Please design the lower half of a toy puppy's body, 200,000 a year. Datum: the neck's axis, on the centre line, at the height of the leg pivots; y runs rearward, z up.
- Legs: four 9.4 mm pins along x at y = 2 and 35, each with an 11.4 × 1.7 flange whose outer face is at x = ±10.2. The thighs' inner faces are at ±14.3. Half of each pin lies in your part. An 8 × 1 mm rubber ring sits in a groove on each pin, at x = ±11.7, and rubs in the bore.
- Upper half: meets yours near z = 0 to 2. Bosses with 1.6 mm holes come down to z = -2.5 at (±6.3, 8.3) and (±4.3, 38.7).
- Cells: three LR44 in line, axis z = -5.1, between 13.4 × 0.3 mm contact plates at y = 12.8 and 32.3.
- Door below: closes against z = -9.7, with an M2 × 10 screw at y = 9.1, kept captive by a 4 × 0.4 mm washer, and a tongue 7.5 wide at the rear.
- Switch: its board lies at z = 1, with 1.8 mm holes at (±6.1, 0); its 5 × 2.6 knob slides 2 mm across at y = -3.85.
- Tail: root 4.2 wide and 5.4 high, in the seam at y = 45. Inside, it has a flange 6.8 wide and 1.5 thick, whose rear face is at y = 42.65.

A child may pull a paw sideways with 67 N, 27 mm below the pivot. Polarity must be marked.

The shell is injection moulded ABS with 1.8 mm walls, open upward so that legs and nut drop in from above.

Each pin lies in a 9.6 mm half bore, eased along the seam so that a friction ring isn't pinched. The sideways pull tips the leg. Between the flange's edge and a flat 6.2 mm from the pivot it becomes 67 × 33 / 11.9, about 190 N, so thick pads stand behind the flanges and flats behind the thighs.

The cell bay is 12.1 mm wide. Grooves 0.6 mm wide hold the contact plates' edges, and the polarity is raised 0.2 mm on its roof. The door's screw would wear a thread in ABS, so a hexagonal pocket takes a steel M2 nut on a floor 2.5 mm thick.

Four wells let 2 mm screws in from below, on seats 1.8 mm thick. A lip 1.2 mm high locates the upper half and is left out at the pins.

The model, in FreeCAD:

```python
"""Lower torso."""

import math

import FreeCAD as App
import Part
from FreeCAD import Vector

DRAFT, RIB, LEAD_IN = 0.5, 1.1, 0.3
BOARD = 1.0
CLEAR_D = 2.3
WELL_D = 4.3
WELL_OUT = 6.3
RING_BORE = 8
CORD = 1
LEG_SQUEEZE = 0.2
PIN_PLAY = 0.2
END_PLAY = 0.12
PIN_D = RING_BORE + 2 * CORD * (1 - LEG_SQUEEZE) - PIN_PLAY
FLANGE_D = 11.4
FLANGE_T = 1.7
TRACK = 31.6
SHOULDER_Y = 2
HIP_Y = 35
THIGH_FACE = -1.5
TORSO_WALL, TORSO_HALF, CHEST_Y, WAIST_Z, BACK_Z, BELLY_Z, CORNER = 1.8, 14.1, -7.5, 1, 9.5, -12.6, 11
RUMP_Y = 45
SEAM = [(0, 1.8), (3, 1.95), (6, 2.1), (9, 1.2), (12, 0)]
LIP_H = 1.2
BEARING_X = 10.3
THRUST_W = 4.6
THRUST_Z = 6.2
THRUST_X = TRACK / 2 + THIGH_FACE - END_PLAY
FRONT_SCREWS, REAR_SCREWS, TORSO_JOINT_Z, TORSO_SEAT = [(-6.3, 8.3), (6.3, 8.3)], [(-4.3, 38.7), (4.3, 38.7)], -2.5, 1.8
TAIL_ROOT_W = 4.2
TAIL_ROOT_H = 5.4
TAIL_ROOT_R = 1
TAIL_ROOT_L = 2.4
TAIL_FLANGE_W = 6.8
SLOT_L = 8
SLOT_W = 3
SLOT_R = 1.3
SLOT_Y = -3.85
SLOT_TOP = -6.6
SWITCH_Y = -2.7
KNOB_FOOT = -6.7
KNOB_PLAY = 0.1
SWITCH_BOARD_Z = 1
SWITCH_PEG_X = 6.1
SWITCH_PEG_D = 1.6
CELL_H = 5.4
CELLS = 3
BAY_Y, BAY_W, BAY_TOP, BAY_WALL, DOOR_Z, DOOR_LAP, DOOR_GAP = 12.8, 12.1, 1, 1.2, -9.7, 1.3, 0.12
TONGUE_W, TONGUE_L, TONGUE_T = 7.5, 1.3, 1.2
MARK_W, MARK_LINE, MARK_H, MARK_PITCH = 3, 0.7, 0.2, 3.4
TONGUE_Z = DOOR_Z - TONGUE_T
DOOR_LOBE_D = 6.4
WASHER_D = 4
DOOR_BOSS_H = 1.5
DOOR_BOSS_END = BAY_Y - 1.1
NUT_AF = 4
NUT_H = 1.6
NUT_Z = -2.6
NUT_FLOOR = 2.5
CONTACT_T = 0.3
CONTACT_W = 13.4
CONTACT_SLOT = 0.6
PIP_H = 0.5
TAG_W = 3
SPRING_FITTED = 2.2
BAY_L = 2 * CONTACT_T + PIP_H + CELLS * CELL_H + SPRING_FITTED
DOOR_SCREW_Y = BAY_Y - 3.7
CONTACT_YS = [BAY_Y + CONTACT_SLOT / 2, BAY_Y + BAY_L - CONTACT_SLOT / 2]
X, Y, Z = Vector(1, 0, 0), Vector(0, 1, 0), Vector(0, 0, 1)


def sin(angle):
    return math.sin(math.radians(angle))


def cos(angle):
    return math.cos(math.radians(angle))


def spread(length, draft=DRAFT):
    """How far a drafted face moves out over length."""
    return length * math.tan(math.radians(draft))


def post(at, way, d, length, draft=DRAFT):
    """A round boss or core pin, d across at its free end, that thickens along way."""
    return Part.makeCone(d / 2, d / 2 + spread(length, draft), length, at, way)


def rod(at, way, d, length):
    return Part.makeCylinder(d / 2, length, at, way)


def spigot(at, way, d, length, lead=LEAD_IN):
    """A post whose free end is chamfered."""
    return Part.makeCone(d / 2 - lead, d / 2, lead, at, way).fuse(post(at + way * lead, way, d, length - lead))


def mouth(at, way, d, lead=LEAD_IN):
    """The lead-in of a hole of d that runs along way."""
    return Part.makeCone(d / 2 + lead + 0.1, d / 2 - 0.1, lead + 0.2, at - way * 0.1, way)


def seam_lead(at, way, along, d, length):
    """Eases both edges of a half bore at the seam, which lies along way and along, so that they don't pinch a ring."""
    half = [(d / 2 - 0.5, -1.4), (d / 2 + LEAD_IN, 0), (d / 2 - 0.5, 1.4)]
    points = [at + along * (side * u) + Z * (side * v) for side in (1, -1) for u, v in half]
    return Part.Face(Part.makePolygon(points + points[:1])).extrude(way * length)


def rib(at, way, along, length, depth, t=RIB, draft=DRAFT):
    """A rib or pad, length by t at its free face, that thickens along way."""
    more = spread(depth, draft)
    u, v = length / 2, t / 2
    wedge = Part.makeWedge(-u, 0, -v, -v - more, -u - more, u, depth, v, v + more, u + more)
    wedge.Placement = App.Placement(at, App.Rotation(along, way, along.cross(way)))
    return wedge


def lofted(wires, ruled=False):
    return Part.makeLoft(wires, True, ruled, False, 8)


def arc(x, y, z, r, start, end):
    """A level arc round x, y, z."""
    return Part.ArcOfCircle(Part.Circle(Vector(x, y, z), Z, r), math.radians(start), math.radians(end))


def closed(curves):
    """A closed wire of curves, joined by lines where they don't meet."""
    edges = []
    for curve, following in zip(curves, curves[1:] + curves[:1]):
        edges.append(curve.toShape())
        if curve.EndPoint.distanceToPoint(following.StartPoint) > 1e-6:
            edges.append(Part.LineSegment(curve.EndPoint, following.StartPoint).toShape())
    return Part.Wire(edges)


def rounded(x, y, z, length, width, r):
    """A level rectangle with round corners, centred on x, y."""
    u, v = length / 2 - r, width / 2 - r
    return closed([arc(x + i * u, y + j * v, z, r, a, a + 90) for i, j, a in ((1, -1, -90), (1, 1, 0), (-1, 1, 90), (-1, -1, 180))])


def rounded_bar(corner, width, length, height, r):
    """A box whose edges along y are round."""
    box = Part.makeBox(width, length, height, corner)
    return box.makeFillet(r, [edge for edge in box.Edges if edge.BoundBox.YLength > 1])


def full(s, n):
    """The superellipse of exponent n: 2 is round, more is fuller."""
    return (1 - abs(s) ** n) ** (1 / n)


def on_unit(angle, n):
    size = (abs(cos(angle)) ** n + abs(sin(angle)) ** n) ** (1 / n)
    return cos(angle) / size, sin(angle) / size


def plan(z, half, y0, y1, front, rear, steps=8):
    """A level section of the torso: straight flanks between two full ends."""
    units, flank = [on_unit(a, 2.5) for a in range(0, 91, 18)], y1 - rear - y0 - front
    side = [(half * c, y0 + front * (1 - s)) for c, s in units[::-1]] + [(half, y0 + front + flank * k / steps) for k in range(1, steps)] + [(half * c, y1 - rear * (1 - s)) for c, s in units]
    points = [Vector(x, y, z) for x, y in side[::-1] + [(-x, y) for x, y in side[1:-1]]]
    curve = Part.BSplineCurve()
    curve.interpolate(Points=points[::-1], PeriodicFlag=True, Parameters=[float(k) for k in range(len(points) + 1)])
    return Part.Wire([curve.toShape()])


def waist(z, grow):
    return plan(z, TORSO_HALF + grow, CHEST_Y - grow, RUMP_Y + grow, CORNER + grow, CORNER + grow)


def trunk(grow=0.0):
    """The whole torso, from belly to back."""
    wires = []
    for a in (*range(-77, 0, 7), *range(0, 41, 10), *range(47, 76, 7)):
        high, n, chest, rump = (BACK_Z - WAIST_Z, 3.3, (7, 3.3), (11, 2.8)) if a > 0 else (WAIST_Z - BELLY_Z, 2.7, (12.5, 2.3), (7.5, 2.7))
        c, s = on_unit(a, n)
        front, rear = ((length + grow) * (1 - full(s, m)) for length, m in (chest, rump))
        wires.append(plan(WAIST_Z + (high + grow) * s, (TORSO_HALF + grow) * c, CHEST_Y - grow + front, RUMP_Y + grow - rear, (CORNER + grow) * c, (CORNER + grow) * c))
    return lofted(wires)


def wavy(points):
    """The cubic spline through points that starts and ends along x at unit speed."""
    spans = [a.distanceToPoint(b) for a, b in zip(points, points[1:])]
    slopes = [X] * len(points)
    for _ in range(60):
        for i in range(1, len(points) - 1):
            before, after = spans[i - 1], spans[i]
            pull = (points[i] - points[i - 1]) * (after / before) + (points[i + 1] - points[i]) * (before / after)
            slopes[i] = (pull * 3 - slopes[i - 1] * after - slopes[i + 1] * before) * (0.5 / (before + after))
    poles = [points[0]]
    for i, span in enumerate(spans):
        poles += [points[i] + slopes[i] * (span / 3), points[i + 1] - slopes[i + 1] * (span / 3)]
    poles.append(points[-1])
    knots = [float(sum(spans[:i])) for i in range(len(points))]
    curve = Part.BSplineCurve()
    curve.buildFromPolesMultsKnots(poles, [4] + [2] * (len(points) - 2) + [4], knots, False, 3)
    for i in range(2, len(points)):
        curve.removeKnot(i, 1, 1e-6)
    return curve.toShape()


def under_seam(rise=0.0):
    """All that lies below the torso's wavy seam."""
    wave = [Vector(x, -40, z + rise) for x, z in [(-x, z) for x, z in SEAM[:0:-1]] + SEAM]
    corners = [wave[-1], Vector(40, -40, rise), Vector(40, -40, -40), Vector(-40, -40, -40), Vector(-40, -40, rise), wave[0]]
    edges = [wavy(wave)] + [Part.LineSegment(a, b).toShape() for a, b in zip(corners, corners[1:])]
    return Part.Face(Part.Wire(edges)).extrude(Y * 120)


PIVOTS = [(side, y) for y in (SHOULDER_Y, HIP_Y) for side in (1, -1)]
TAIL_Z = SEAM[0][1]


def torso_lip():
    """The lip on the lower shell, in pieces between the pivots and the tail."""
    length, width = 12.4, FLANGE_D + 3.2
    outer = Part.Face(waist(-0.6, -TORSO_WALL / 2 - 0.05)).extrude(Z * 5)
    inner = Part.Face(waist(-0.6, -TORSO_WALL - 0.08)).extrude(Z * 5)
    gaps = [Part.makeBox(length, width, 7, Vector(x - length / 2, y - width / 2, -1.6)) for x, y in [(side * TORSO_HALF, y) for side, y in PIVOTS] + [(0, RUMP_Y)]]
    lip = outer.cut(inner).cut(gaps).common(under_seam(LIP_H)).cut(under_seam(-0.3))
    # only the outer top edges lie outside both of these
    below, within = under_seam(LIP_H / 2), Part.Face(waist(-5, -TORSO_WALL * 0.75)).extrude(Z * 12)
    pieces = []
    for piece in lip.Solids:
        edges = []
        for edge in piece.Edges:
            middle = edge.valueAt((edge.FirstParameter + edge.LastParameter) / 2)
            if edge.Length > 2 and not below.isInside(middle, 0.01, True) and not within.isInside(middle, 0.01, True):
                edges.append(edge)
        pieces.append(piece.makeChamfer(LEAD_IN, edges))
    return pieces


def seam_pads():
    """Thrust pads for the leg flanges and the tail's flange, from beyond the seam into the shell."""
    pads = [rib(Vector(side * (BEARING_X + 1.7), y, 3), -Z, Y, FLANGE_D + 2.2, 14, 3.95) for side, y in PIVOTS]
    return pads + [rib(Vector(0, RUMP_Y - TAIL_ROOT_L + 1.15, TAIL_Z + 3), -Z, X, TAIL_FLANGE_W, 14, 2)]


def flank_pads():
    """Flats under each pivot, behind the thigh: with the flange they take a sideways load, which then doesn't pry the seam open."""
    return [rib(Vector(side * (THRUST_X - 0.95), y, -THRUST_Z), Z, Y, THRUST_W, THRUST_Z - 1, 1.8) for side, y in PIVOTS]


def flange_rooms():
    """Room for the leg flanges."""
    rooms = [rod(Vector(-BEARING_X, y, 0), X + Z * sin(DRAFT), FLANGE_D + 0.5, FLANGE_T + 0.3) for y in (SHOULDER_Y, HIP_Y)]
    return rooms + [room.mirror(Vector(0, 0, 0), X) for room in rooms]


def seam_openings():
    """Plain bores for the legs, eased at both ends and along the seam, and the tail's socket."""
    d, bores = PIN_D + PIN_PLAY, []
    r, reach = d / 2, THRUST_X - BEARING_X
    profile = [(-0.5, 0), (-0.5, r), (-0.1, r), (-0.1, r + 0.3), (0.2, r), (reach - 0.2, r), (reach + 0.1, r + 0.3), (reach + 0.1, r), (5.5, r), (5.5, 0)]
    for side, y in PIVOTS:
        at, out = Vector(side * BEARING_X, y, 0), X * side
        points = [at + out * u + Z * v for u, v in profile]
        bores.append(Part.Face(Part.makePolygon(points + points[:1])).revolve(at, X, 360))
        bores.append(seam_lead(at - out * 0.5, out, Y, d, 6))
    w, h = TAIL_ROOT_W + 0.2, TAIL_ROOT_H + 0.2
    return bores + [rounded_bar(Vector(-w / 2, RUMP_Y - 3.5, TAIL_Z - h / 2), w, 5, h, TAIL_ROOT_R + 0.1)]


def door_outline(z, grow=0.0):
    half, r, lobe = BAY_W / 2 + DOOR_LAP + grow, 1.5 + grow, DOOR_LOBE_D / 2 + grow
    front, rear = BAY_Y - DOOR_LAP - grow, BAY_Y + BAY_L + DOOR_LAP + grow
    return closed([
        arc(0, DOOR_SCREW_Y, z, lobe, 180, 360),
        Part.LineSegment(Vector(lobe, DOOR_SCREW_Y, z), Vector(lobe, front, z)),
        arc(half - r, front + r, z, r, -90, 0),
        arc(half - r, rear - r, z, r, 0, 90),
        arc(r - half, rear - r, z, r, 90, 180),
        arc(r - half, front + r, z, r, 180, 270),
        Part.LineSegment(Vector(-lobe, front, z), Vector(-lobe, DOOR_SCREW_Y, z)),
    ])


def door_boss(z, d, end, draft):
    """The boss that carries the door's screw, or its recess: round in front, and flat toward the bay."""
    wires = []
    for rise in (0, DOOR_BOSS_H):
        r, flat = d / 2 - spread(rise, draft), end - spread(rise, draft)
        wires.append(closed([arc(0, DOOR_SCREW_Y, z + rise, r, 180, 360), Part.LineSegment(Vector(r, flat, z + rise), Vector(-r, flat, z + rise))]))
    return lofted(wires, True)


def bay(grow=0.0):
    """The room for the cells, open downward."""
    top = BAY_TOP + grow
    room = rib(Vector(0, BAY_Y + BAY_L / 2, top), -Z, Y, BAY_L + 2 * grow, top - DOOR_Z + (0 if grow else 0.5), BAY_W + 2 * grow)
    return room.makeFillet(1.8 + grow, [edge for edge in room.Edges if edge.BoundBox.YLength > 1 and edge.CenterOfMass.z > top - 0.1])


def contact_ways():
    """At each end of the bay, grooves for the contact's edges and a slot for its tag."""
    ways = []
    for y in CONTACT_YS:
        ways.append(rib(Vector(0, y, BAY_TOP), -Z, X, CONTACT_W + 0.15, BAY_TOP - DOOR_Z + 0.5, CONTACT_SLOT))
        ways.append(rib(Vector(0, y, BAY_TOP + BAY_WALL + 0.1), -Z, X, TAG_W + 0.2, BAY_WALL + 0.2, CONTACT_SLOT, 0))
    return ways


def polarity_marks():
    """Plus, three cells and minus, raised on the bay's roof, as EN 62115 asks."""
    plates = [(MARK_W, MARK_LINE, -2.1 * MARK_PITCH), (MARK_W, MARK_LINE, 2 * MARK_PITCH), (MARK_LINE, MARK_W, -2.1 * MARK_PITCH)]
    for i in range(CELLS):
        y = (i - (CELLS - 1) / 2) * MARK_PITCH
        plates += [(2 * MARK_W, 2 * MARK_LINE, y), (1.3 * MARK_W, 2 * MARK_LINE, y + MARK_LINE)]
    marks = [Part.makeBox(w, l, MARK_H, Vector(-w / 2, BAY_Y + BAY_L / 2 + y - l / 2, BAY_TOP - MARK_H)) for w, l, y in plates]
    return marks[0].multiFuse(marks[1:]).removeSplitter()


def nut_pocket():
    """A hexagon of the nut's own size, with a lead-in, open into the torso."""
    wires = []
    for z, grow in ((NUT_Z, 0), (NUT_Z + NUT_H - LEAD_IN, 0.015), (NUT_Z + NUT_H + 0.1, LEAD_IN)):
        r = (NUT_AF / 2 + grow) / cos(30)
        points = [Vector(r * cos(a), DOOR_SCREW_Y + r * sin(a), z) for a in range(0, 360, 60)]
        wires.append(closed([Part.LineSegment(a, b) for a, b in zip(points, points[1:] + points[:1])]))
    return lofted(wires, True)


def tongue_slot():
    """The way for the door's tongue: under the bay's rear wall, then over the belly, where it is open upward."""
    corner = Vector(-TONGUE_W / 2 - 0.2, BAY_Y + BAY_L - 0.2, TONGUE_Z - 0.05)
    return [Part.makeBox(TONGUE_W + 0.4, DOOR_LAP + 0.3, TONGUE_T + 0.5, corner), Part.makeBox(TONGUE_W + 0.4, TONGUE_L + 0.6, 3, corner + Y * (DOOR_LAP + 0.25))]


def switch_slot():
    more = spread(-BELLY_Z, 0.6)
    return lofted([rounded(0, SLOT_Y, BELLY_Z, SLOT_L, SLOT_W, SLOT_R), rounded(0, SLOT_Y, 0, SLOT_L + 2 * more, SLOT_W + 2 * more, SLOT_R + more)], True)


def slot_brow():
    """Blunts the edge where the switch's slot runs out of the chest."""
    return rounded_bar(Vector(-SLOT_L / 2, SLOT_Y - 4, SLOT_TOP - 6), SLOT_L, 4, 6, SLOT_R)


# wells and pads, the switch board's posts and wall, and a ledge under the knob
inside = []
for x, y in FRONT_SCREWS + REAR_SCREWS:
    inside.append(post(Vector(x, y, TORSO_JOINT_Z), -Z, WELL_OUT, 12))
for x, y in REAR_SCREWS:
    inside.append(rib(Vector(x, y + 5, TORSO_JOINT_Z), -Z, Y, 5, 12, 3))
for x, y in FRONT_SCREWS:
    inside.append(rib(Vector(x * 0.85, y + 3.2, TORSO_JOINT_Z), -Z, Y, 2, 12, 3))
    inside.append(rib(Vector(x + math.copysign(4.3, x), y - 0.9, TORSO_JOINT_Z), -Z, X, 4, 12, 1.8))
for side in (1, -1):
    inside.append(post(Vector(side * SWITCH_PEG_X, 0, SWITCH_BOARD_Z), -Z, 2.8, 12))
    inside.append(spigot(Vector(side * SWITCH_PEG_X, 0, SWITCH_BOARD_Z + BOARD - 0.1), -Z, SWITCH_PEG_D, BOARD))
inside.append(rib(Vector(0, 0, SWITCH_BOARD_Z), -Z, X, 2 * SWITCH_PEG_X, 13))
inside.append(rib(Vector(0, SWITCH_Y / 2, KNOB_FOOT - 2 * KNOB_PLAY), -Z, Y, -SWITCH_Y, 5, 1.3))
# cell bay on its plinth, thicker round the contacts' grooves, and the boss for the door's nut
inside.append(bay(BAY_WALL))
for y in CONTACT_YS:
    inside.append(rib(Vector(0, y, BAY_TOP + BAY_WALL), -Z, X, CONTACT_W + 2.2, BAY_TOP + BAY_WALL - DOOR_Z, 2 * BAY_WALL + CONTACT_SLOT))
inside.append(Part.Face(door_outline(DOOR_Z + BAY_WALL, BAY_WALL - 0.1)).extrude(Z * -5))
inside.append(door_boss(DOOR_Z + BAY_WALL, DOOR_LOBE_D + 2 * (BAY_WALL - 0.1), BAY_Y, 1))
inside.append(rib(Vector(0, DOOR_SCREW_Y - 0.3, TORSO_JOINT_Z), -Z, Y, 6.6, 9, 9))
inside.append(rib(Vector(0, DOOR_SCREW_Y, NUT_Z + NUT_H), -Z, Y, NUT_AF + 2 * RIB, NUT_H, 6.8))
inside = inside[0].multiFuse(inside[1:]).removeSplitter().common(trunk(-TORSO_WALL / 2))

# the wall with its thrust pads, up to the seam
hollow = trunk(-TORSO_WALL).cut(seam_pads())
shell = trunk().common(under_seam()).cut(hollow)
shell = shell.fuse(inside)
shell = shell.multiFuse(torso_lip() + flank_pads())
shell = shell.cut(flange_rooms())
shell = shell.cut(seam_openings())
shell = shell.cut([switch_slot(), slot_brow()])

# the door's recess, the bay and its slots
recess = lofted([door_outline(DOOR_Z, DOOR_GAP), door_outline(DOOR_Z - 4, DOOR_GAP + spread(4, 0.7))], True)
boss_room = door_boss(DOOR_Z, DOOR_LOBE_D + 2 * DOOR_GAP, DOOR_BOSS_END + DOOR_GAP, 0.7)
cavity = bay().multiFuse([recess, boss_room] + tongue_slot() + contact_ways()).removeSplitter()
shell = shell.cut(cavity.cut(polarity_marks()))

# the nut's pocket, its floor, and under that the room in which the door's screw and washer float
under_floor = Vector(0, DOOR_SCREW_Y, NUT_Z - NUT_FLOOR)
shell = shell.cut([nut_pocket(), rod(under_floor, Z, CLEAR_D, NUT_FLOOR), mouth(under_floor, Z, CLEAR_D), post(under_floor, -Z, WASHER_D + 0.3, 4)])
for x, y in FRONT_SCREWS + REAR_SCREWS:
    shell = shell.cut([rod(Vector(x, y, TORSO_JOINT_Z), -Z, CLEAR_D, TORSO_SEAT), post(Vector(x, y, TORSO_JOINT_Z - TORSO_SEAT), -Z, WELL_D, 12)])

result = shell
Part.show(result)
```
